Two folding rotor arms of a drone turn on this part, under its tail. Datum: the line through both hinge axes (x 0, forward positive), the middle (y 0) and the arms' underside (z 0).

- Hinge axes at y ±28. Each arm has a 6.4 mm bore from below and turns 118°, from straight ahead to outward and back. Its flanks are 5.5 from the axis.
- In the bore, a spring presses down a cam with 22 to 35 N. The cam's floor is at z 2.7. Its two opposite lobes lie along the arm, with flanks 1.15 high that rise 1 mm in 20°, then a 0.3 gable. Hold both end positions, and stop the open arm.
- A 2.5 mm pin takes a 5 mm clip that bears at z -1.5.
- Body posts, 4.1 across, for 1.7 mm screws from below: (6.9, ±20.35) ending at z -1.3, and (-8.8, ±20.6) at z -0.3.
- A battery hook, 16 wide, catches behind x -13 at z -0.1. Ahead of that, y ±15.6 stays free.
- Thrust: 1.7 N, 89.5 mm out. Each arm's upper end turns in a bearing on the body, at z 12, which shares this load. The body also carries the upper half of the open arm's stop, down to z 5.65.
- 50,000 a year.

PC-ABS, moulded, is tough enough for hinges that get knocked, and one moulding keeps both axes in line. The plate is a U-shaped tray 4 mm deep with 1.2 mm walls. Its bridge behind the battery is the ledge for the hook.

At each axis a 6.3 mm pad stands 0.8 mm into the arm's bore as a journal. On it are two lobes like the cam's, set midway in the 118° travel, so their flanks push the arm to either end. Cam and clip squeeze the pad between them over 2.3 mm, so the 35 N does not bend the plate. A pocket that is open below and extends toward the middle lets the clip slide on.

A stop rises beside each open arm, and a 6.4 mm wide rib ties it to the hinge. Thinner ribs lead to the screws. The two forward posts enter seats 1 mm deep; one seat is longer sideways, to accept variation in the posts' spacing.

The part in build123d (millimetres):

```python
"""Tail plate. Both lower cheeks of the rear hinges, and the ledge for the battery's hook.
Drawn in the drone's coordinates: the brief's datum lies at x -42.5, y 0, z 21."""

import math
from build123d import *

WALL = 1.2  # shells
DRAFT = 0.7
CLEAR = 2.0
WELL = 3.8
TOWER = 6.2
LEAD_IN, SEAT_H, SEAT_PLAY = 0.3, 1, 0.12  # chamfer at a bore's mouth; depth and play of the seats that locate one moulding on another's bosses
ARM_W = 11
ARM_SEAM = 5.5
FOLD = 118
REAR_HINGE = (-42.5, 28, 21)
REAR_ANGLE = FOLD
PIN_D = 2.5
CLIP_Z = -1.5
CLIP_D = 5
PAD_D = 6.3
PAD_H = 0.8
JOURNAL_PLAY = 0.1
CHEEK_GAP = 0.3
RAMP = 20
BITE = 0.4
GABLE_H = 0.3
TIP_ROOM = 0.45  # under the lobes' tips at a stop: the cam sinks into it as it takes up its keys' play and as it wears, and still bears on its flanks
STOP_REACH = 7.5  # from the hinge to the end of an open arm's stop
PIN_BORE = PIN_D + JOURNAL_PLAY
FLANK_H = BITE + GABLE_H + TIP_ROOM
TAIL_T, LEDGE_X = 4, -55.5
TAIL = [(-60.2, 16, 3), (-54.6, 23.4, 0), (-53, 26, 0), (-51.5, 37, 1.6), (-36, 37, 1.6), (-32, 21, 1.6), (-32, 16.6, 0), (LEDGE_X, 15.8, 0)]
TAIL_SCREWS, TAIL_POST = [(-35.6, 20.35), (-51.3, 20.6)], 4.1


def tan(degrees):
    return math.tan(math.radians(degrees))


def polar(r, degrees):
    return Vector(r * math.cos(math.radians(degrees)), r * math.sin(math.radians(degrees)))


def whole(half):
    """A half outline and its mirror image."""
    return [*half, *((x, -y, *rest) for x, y, *rest in reversed(half) if y)]


def pairs(places):
    return [(x, side * y, *rest) for x, y, *rest in places for side in (1, -1)]


def both(*solids):
    return [*solids, *(s.mirror(Plane.XZ) for s in solids)]


def corners(points):
    """For each corner of an outline: its point, its radius and the two ways along its sides."""
    flat = [Vector(p[0], p[1]) for p in points]
    return [(p, q[2] if len(q) > 2 else 0, (flat[k - 1] - p).normalized(), (flat[(k + 1) % len(flat)] - p).normalized()) for k, (p, q) in enumerate(zip(flat, points))]


def inset(points, by):
    """The outline that lies `by` inside another."""
    hand = math.copysign(1, sum(a[0] * b[1] - a[1] * b[0] for a, b in zip(points, [*points[1:], points[0]])))
    out = []
    for p, r, back, on in corners(points):
        n0, n1 = Vector(back.Y, -back.X) * hand, Vector(-on.Y, on.X) * hand
        q = p + (n0 + n1) * (by / (1 + n0.dot(n1)))
        out.append((q.X, q.Y, r and max(r - math.copysign(1, on.dot(n0)) * by, 0.5)))
    return out


def outline(points):
    """A face on z = 0 from corners (x, y) or (x, y, radius)."""
    arcs = []
    for p, r, back, on in corners(points):
        half = math.radians(back.get_angle(on)) / 2
        arcs.append((p + back * (r / math.tan(half)), p + (back + on).normalized() * (r / math.sin(half) - r), p + on * (r / math.tan(half))) if r else (p, None, p))
    edges = []
    for (a, mid, b), after in zip(arcs, [*arcs[1:], arcs[0]]):
        edges += [Edge.make_three_point_arc(a, mid, b)] if mid else []
        edges += [Edge.make_line(b, after[0])] if (after[0] - b).length > 1e-6 else []
    return Face(Wire(edges))


def oblong(x0, x1, y0, y1, r=0):
    return [(x0, y0, r), (x1, y0, r), (x1, y1, r), (x0, y1, r)]


def drafted(shape, z0, z1, angle=DRAFT):
    """An outline or face, true at z0, drawn to z1 and narrowing by the angle."""
    face = shape if isinstance(shape, Face) else outline(shape)
    solid = Solid.extrude(face.moved(Pos(0, 0, z0)), (0, 0, z1 - z0))
    sides = [f for f in solid.faces() if abs(f.normal_at().Z) < 0.5]
    return solid.draft(sides, Plane((0, 0, z0), z_dir=(0, 0, z1 - z0)), angle) if angle else solid


def post(x, y, d, z0, z1, angle=DRAFT):
    """A round boss or core, d across at z0 and narrowing toward z1."""
    at, high = Plane((x, y, z0), x_dir=(1, 0, 0), z_dir=(0, 0, z1 - z0)), abs(z1 - z0)
    return Solid.make_cone(d / 2, d / 2 - high * tan(angle), high, at) if angle else Solid.make_cylinder(d / 2, high, at)


def bore(x, y, d, z0, z1):
    return post(x, y, d, z0, z1, 0)


def boss_seat(x, y, d, floor, mouth, long=0):
    """Locates a boss, d across at its tip. Of two seats, one is longer along y."""
    r, way = (d + SEAT_PLAY) / 2, math.copysign(1, mouth - floor)
    plan = oblong(x - r, x + r, y - r - long, y + r + long, r) if long else Face(Wire.make_circle(r, Plane((x, y, 0))))
    return drafted(plan, floor, mouth + way * 0.1, -DRAFT).fuse(drafted(plan, mouth - way * LEAD_IN, mouth + way * 0.1, -30))


def rib(a, b, thick, z0, z1):
    a, b = Vector(*a), Vector(*b)
    side = (b - a).normalized().cross(Vector(0, 0, thick / 2))
    return drafted([(p.X, p.Y) for p in (a + side, b + side, b - side, a - side)], z0, z1, 0.55)


def lobes(middle, floor, way):
    """Two opposite lobes of a face cam, up (way 1) or down (-1) from its floor: steep helical flanks, and a shallow gable between them."""
    knee = (FOLD / 2 - RAMP * BITE) / 2

    def section(high, half):
        return Wire.make_polygon([polar(r, middle + side * half) + Vector(0, 0, floor + way * high) for r, side in ((0.8, -1), (8, -1), (8, 0), (8, 1), (0.8, 1))])

    lobe = Solid.make_loft([section(-0.1, knee + RAMP * (FLANK_H + 0.1)), section(FLANK_H, knee), section(FLANK_H + GABLE_H, 1)], ruled=True)
    return [lobe, lobe.rotate(Axis.Z, 180)]


def detent_pad(hinge, midway):
    """The journal and the fixed face cam on a lower cheek."""
    cam = bore(0, 0, PAD_D + 2, -CHEEK_GAP - 0.5, PAD_H).fuse(*lobes(midway, PAD_H, 1))
    return (cam & bore(0, 0, PAD_D, -2, 3)).solid().moved(Pos(*hinge))


def pin_seat(hinge):
    x, y, z = hinge
    return bore(x, y, PIN_BORE, z + CLIP_Z - 0.1, z + 3)


def clip_room(hinge, dx, dy):
    """The way under a lower cheek along which the pin's clip slides on."""
    (x, y, z), r = hinge, CLIP_D / 2 + 0.2
    return drafted(oblong(x - r + dx, x + r, y - r + dy, y + r, r - 0.1), z + CLIP_Z, z - 5, -DRAFT)


def rear_stop(root, tip, inner):
    """The lower half of an open arm's stop, which stands on this plate; the upper half hangs from the body."""
    face = [Vector(*REAR_HINGE[:2]) + polar(ARM_W / 2 - abs(tip - root) * tan(DRAFT) + 0.015, REAR_ANGLE + 90) + polar(s, REAR_ANGLE) for s in (2, STOP_REACH)]
    return drafted([*((p.X, p.Y) for p in face), (-52, 31.6), (-52.8, inner), (-49.6, inner), (-48.6, 25.2)], root, tip)


def spigot(place, screws):
    """How far a boss stands into the piece that it locates."""
    return SEAT_H if (place[0], abs(place[1])) == screws else 0


def tail_wells():
    """For the heads of the tail plate's screws."""
    return [bore(x, y, WELL - 0.2, 0, REAR_HINGE[2] - CHEEK_GAP - spigot((x, y), TAIL_SCREWS[0]) - WALL) for x, y in pairs(TAIL_SCREWS)]


x, y, z = REAR_HINGE
top = z - CHEEK_GAP
low = top - TAIL_T
with BuildPart() as plate:
    add(drafted(whole(TAIL), top, low, 3))
    add(drafted(inset(whole(TAIL), WALL), top + 0.1, low + WALL, 3), mode=Mode.SUBTRACT)
    add(both(drafted(oblong(x - 3.7, x + 3.7, y - 3.7 - CLIP_D, y + 3.7, 3.6), low + 1, top), detent_pad(REAR_HINGE, REAR_ANGLE - FOLD / 2), rear_stop(low + 1, z + ARM_SEAM - 0.15, 23.3)))
    add(both(*(rib((x, y), end, 1.2, low + 1, top) for end in ((x, 36.2), (-51.6, y), (-34.7, y), (x, 17.2), *TAIL_SCREWS))))
    add([*(post(a, b, TOWER, low + 1, top) for a, b in pairs(TAIL_SCREWS)), *both(rib((x, y + 1), (-51, y + 0.6), 6.4, low + 1, top))])  # the wide rib ties the stop to the pin
    add(both(pin_seat(REAR_HINGE), clip_room(REAR_HINGE, 0, -CLIP_D), post(-49.8, y - 0.4, 2.4, low - 0.1, top - 1.6)), mode=Mode.SUBTRACT)
    add([*tail_wells(), *(bore(a, b, CLEAR, low, top + 1) for a, b in pairs(TAIL_SCREWS))], mode=Mode.SUBTRACT)
    add([boss_seat(a, b, TAIL_POST, top - SEAT_H, top, 0.15 * (b < 0)) for a, b in pairs(TAIL_SCREWS[:1])], mode=Mode.SUBTRACT)

result = plate.part
```
